This part closes the drive end of a servo motor and bolts it to a machine. Depths run from the mounting face into the motor.

- Machine: pilot 95 h7, 5 mm high; four 9 mm holes on a 130 mm circle, on the diagonals.
- Housing: face at 12 mm, bore 100 mm, four M5 threads at radius 56 mm, 58.5 degrees anticlockwise from horizontal, seen from the motor, and every 90 degrees. A 1.5 mm O-ring lies in the bore's chamfer and needs a plain cylinder to seal on.
- Bearing 47 x 14 mm from 5 to 19 mm, kept by a DIN 472 ring.
- Shaft seal 40 x 7 mm from -3.7 to 3.3 mm.
- M5 socket heads must stay below the mounting face.
- The winding starts at 21 mm deep, outside radius 29 mm; the rotor starts at 28 mm.
- Bearing loads 825 N radial and 315 N inward; torque 18 N m.
- Outside within 125 mm square. Coolant splashes it.
- 20,000 a year.

Bearing, seal, pilot and housing spigot must share one axis, while the metal between them only has to be stiff. At 20,000 a year that suits an A380 die casting with 0.5 mm of stock on the faces to be turned.

The plate is 111.2 mm square, which leaves about 5 mm of metal outside each 9 mm hole. Between pilot and hub it thins to a 3.5 mm web, backed by eight ribs. Cored pockets lighten the corners.

The hub runs to 25 mm deep and stays inside the winding. It keeps about 2.4 mm of metal outside the 49.5 mm ring groove that takes the inward thrust. A 38 mm lip separates seal and bearing and gives each a shoulder.

The spigot is 99.92 mm across and 6 mm high; its plain root closes on the O-ring. The M5 counterbores are 5.8 mm deep, so 5 mm heads lie 0.8 mm under the face.

The model, in build123d:

```python
"""Front flange."""

import math
from functools import cache
from build123d import *

FLANGE_W, FLANGE_T, FLANGE_R, FLANGE_EDGE = 111.2, 12, 9, 0.5
PILOT_D, PILOT_H = 94.98, 5  # 95 h7
MOUNT_PCD, MOUNT_D = 130, 9
DISH_D, DISH_Z, HUB_D, HUB_Z = 86, -1, 58, -4
TIE_R, TIE_ANGLE, TIE_BORE_D, TIE_BORE_H, TIE_EDGE = 56, 58.5, 10.2, 5.8, 0.3  # the M5 screws into the housing
SEAL_D, SEAL_W, SEAL_Z = 40, 7, -3.7  # DIN 3760
SEAL_LIP_D, SEAL_LEAD_IN, WEB_Z = 38, (0.35, 1), 2.5
FRONT_BEARING = (20, 47, 14)  # 6204
FRONT_BEARING_Z, FRONT_HUB_D, FRONT_HUB_Z = 5, 54, 25
BORE_CLIP_D = 49.5
BORE_CLIP_SLOT = 1.85
SPIGOT_H, SPIGOT_PLAY, SPIGOT_WALL = 6, 0.08, 2
STOCK, LEAD_IN = 0.5, 0.5  # machining stock on die castings; chamfer of seats
OUTER_DRAFT, INNER_DRAFT, CAST_R = 1.5, 3, 0.6  # degrees, and the inside radius, on die castings
POCKETS = ((56, 31.5, 9), (53.6, 21.5, 4.5), (53.6, 68.5, 4.5), (53, 13, 3), (53, 77, 3))  # radius, angle, diameter
FLANGE_POCKETS = (*POCKETS, (55, 43.5, 7), (63.5, 37, 3.5), (63.5, 53, 3.5))
POCKET_H, RIB_T = 9, 3
STATOR_SEAT_D = 100
CLEARANCE = {3: 3.4, 4: 4.5, 5: 5.5}
LOW = (Align.CENTER, Align.CENTER, Align.MIN)
HIGH = (Align.CENTER, Align.CENTER, Align.MAX)


def slope(degrees):
    return math.tan(math.radians(degrees))


def polar(radius, degrees):
    return radius * math.cos(math.radians(degrees)), radius * math.sin(math.radians(degrees))


def outline(points, plane=Plane.XY):
    with BuildSketch(plane) as sketch:
        with BuildLine():
            Polyline(*points, close=True)
        make_face()
    return sketch.sketch


def section(points):
    """A half section (radius, z), to be revolved about z."""
    return outline(points, Plane.XZ)


def inside_corners(part):
    """The edges where two faces meet in a hollow corner."""
    normals, hollow = {}, ShapeList()
    for face in part.faces():
        for edge in face.edges():
            normal = face.normal_at(edge @ 0.5)
            if edge in normals and normal.cross(normals[edge]).dot(edge % 0.5) < -0.1:
                hollow.append(edge)
            normals[edge] = normal
    return hollow


TIES = [polar(TIE_R, TIE_ANGLE + 90 * k) for k in range(4)]
MOUNTS = [polar(MOUNT_PCD / 2, 45 + 90 * k) for k in range(4)]


def tie_counterbore(edge=0):
    """Cored from z = 0 down, through the stock; a cone on the core pin leaves its mouth chamfered after facing."""
    with BuildPart() as bore:
        revolve(section([(0, 1), (TIE_BORE_D / 2 + 0.07, 1), (TIE_BORE_D / 2 - 0.4, -TIE_BORE_H), (0, -TIE_BORE_H)]), Axis.Z)
        if edge:
            with Locations((0, 0, STOCK)):
                Cone(TIE_BORE_D / 2 - STOCK, TIE_BORE_D / 2 + edge + STOCK, edge + 2 * STOCK, align=HIGH)
    return bore.part


def corner_pockets(pockets):
    """Core pins that thin the flange's four corners, from z = 0 down."""
    with BuildPart() as pins:
        for radius, angle, d in pockets:
            with PolarLocations(radius, 4, angle):
                Cone(d / 2 - POCKET_H * slope(INNER_DRAFT + 0.3), d / 2, POCKET_H, align=HIGH)
    return pins.part


FLANGE_PARTING = FLANGE_T + STOCK
FRONT_SPIGOT_D = STATOR_SEAT_D - SPIGOT_PLAY
FRONT_CLIP_Z = FRONT_BEARING_Z + FRONT_BEARING[2]


@cache
def front_flange_casting():
    rim, top = FRONT_SPIGOT_D / 2 - SPIGOT_WALL, FLANGE_T + SPIGOT_H
    seat = FRONT_BEARING[1] / 2 - STOCK
    with BuildPart() as casting:
        with BuildSketch(Plane.XY.offset(FLANGE_PARTING)):
            RectangleRounded(FLANGE_W, FLANGE_W, FLANGE_R)
        extrude(amount=-(FLANGE_PARTING + STOCK), taper=OUTER_DRAFT)
        chamfer(casting.edges().group_by(Axis.Z)[0], STOCK + FLANGE_EDGE)
        revolve(section([(0, -PILOT_H), (PILOT_D / 2 + STOCK, -PILOT_H), (PILOT_D / 2 + STOCK + 0.3, 0), (FRONT_SPIGOT_D / 2 + STOCK + 0.3, FLANGE_T), (FRONT_SPIGOT_D / 2 + STOCK, top), (0, top)]), Axis.Z)
        revolve(section([(HUB_D / 2, HUB_Z), (0, HUB_Z), (0, -PILOT_H), (DISH_D / 2, -PILOT_H), (DISH_D / 2 - 0.6, DISH_Z - 0.8), (DISH_D / 2 - 1.4, DISH_Z), (HUB_D / 2 + 1.6, DISH_Z), (HUB_D / 2 + 0.8, DISH_Z - 0.8)]), Axis.Z, mode=Mode.SUBTRACT)
        revolve(section([(0, WEB_Z), (rim - 2, WEB_Z), (rim - 0.7, WEB_Z + 1.4), (rim, top), (0, top)]), Axis.Z, mode=Mode.SUBTRACT)
        revolve(section([(0, WEB_Z), (FRONT_HUB_D / 2 + 1.6, WEB_Z), (FRONT_HUB_D / 2 + 0.8, WEB_Z + 0.8), (FRONT_HUB_D / 2, FRONT_HUB_Z), (0, FRONT_HUB_Z)]), Axis.Z)
        with BuildSketch(Plane.XY.offset(WEB_Z)):  # ribs
            with PolarLocations((FRONT_HUB_D / 2 + rim) / 2, 8, 22.5):
                Rectangle(rim - FRONT_HUB_D / 2 + 3, RIB_T + 0.8)
        extrude(amount=FLANGE_T - WEB_Z - 1, taper=INNER_DRAFT + 1)
        revolve(section([(0, HUB_Z), (SEAL_D / 2 - 0.3, HUB_Z), (SEAL_D / 2 - 0.8, SEAL_Z + SEAL_W - STOCK), (SEAL_LIP_D / 2 - STOCK, SEAL_Z + SEAL_W - STOCK), (SEAL_LIP_D / 2 - STOCK - 0.2, FRONT_BEARING_Z + STOCK),
                         (seat - 0.6, FRONT_BEARING_Z + STOCK), (seat + 0.2, FRONT_HUB_Z), (0, FRONT_HUB_Z)]), Axis.Z, mode=Mode.SUBTRACT)
        with Locations(*[Location((x, y, 0), (180, 0, 0)) for x, y in TIES]):
            add(tie_counterbore(TIE_EDGE), mode=Mode.SUBTRACT)
        with Locations((0, 0, FLANGE_PARTING)):
            add(corner_pockets(FLANGE_POCKETS), mode=Mode.SUBTRACT)
        with Locations(*[(x, y, FLANGE_PARTING) for x, y in MOUNTS]):  # cored leads for the drill
            Cone(MOUNT_D / 2 - 1.1, MOUNT_D / 2 - 0.4, FLANGE_T - 2, align=HIGH, mode=Mode.SUBTRACT)
        fillet(inside_corners(casting.part), CAST_R)
    return casting.part


CORNER_R = FLANGE_W * 0.71
FLANGE_FACE = [(PILOT_D / 2 - LEAD_IN, -PILOT_H), (PILOT_D / 2, -PILOT_H + LEAD_IN), (PILOT_D / 2, 0), (CORNER_R, 0)]
FLANGE_BACK = [(FRONT_SPIGOT_D / 2 - LEAD_IN, FLANGE_T + SPIGOT_H), (FRONT_SPIGOT_D / 2, FLANGE_T + SPIGOT_H - LEAD_IN), (FRONT_SPIGOT_D / 2, FLANGE_T), (CORNER_R, FLANGE_T)]
SEAL_BORE = [(SEAL_D / 2 + SEAL_LEAD_IN[0], HUB_Z), (SEAL_D / 2, HUB_Z + SEAL_LEAD_IN[1]), (SEAL_D / 2, SEAL_Z + SEAL_W), (SEAL_LIP_D / 2, SEAL_Z + SEAL_W)]
FRONT_BEARING_BORE = [(FRONT_BEARING[1] / 2 + LEAD_IN, FRONT_HUB_Z), (FRONT_BEARING[1] / 2, FRONT_HUB_Z - LEAD_IN), (FRONT_BEARING[1] / 2, FRONT_BEARING_Z), (SEAL_LIP_D / 2, FRONT_BEARING_Z)]

with BuildPart() as flange:
    add(front_flange_casting())
    for cut in (FLANGE_FACE, FLANGE_BACK):
        revolve(section([*cut, (CORNER_R, cut[0][1])]), Axis.Z, mode=Mode.SUBTRACT)
    revolve(section([(0, HUB_Z), *SEAL_BORE, *FRONT_BEARING_BORE[::-1], (0, FRONT_HUB_Z)]), Axis.Z, mode=Mode.SUBTRACT)
    with Locations((0, 0, FRONT_CLIP_Z)):
        Cylinder(BORE_CLIP_D / 2, BORE_CLIP_SLOT, align=LOW, mode=Mode.SUBTRACT)
    with Locations(*MOUNTS):
        Hole(MOUNT_D / 2)
        Cone(MOUNT_D / 2 + FLANGE_EDGE, MOUNT_D / 2, FLANGE_EDGE, align=LOW, mode=Mode.SUBTRACT)
    with Locations(*TIES):
        Hole(CLEARANCE[5] / 2)
    chamfer(flange.faces().filter_by(Plane.XY).filter_by_position(Axis.Z, FLANGE_T, FLANGE_T)[0].outer_wire().edges(), FLANGE_EDGE)

result = flange.part
```
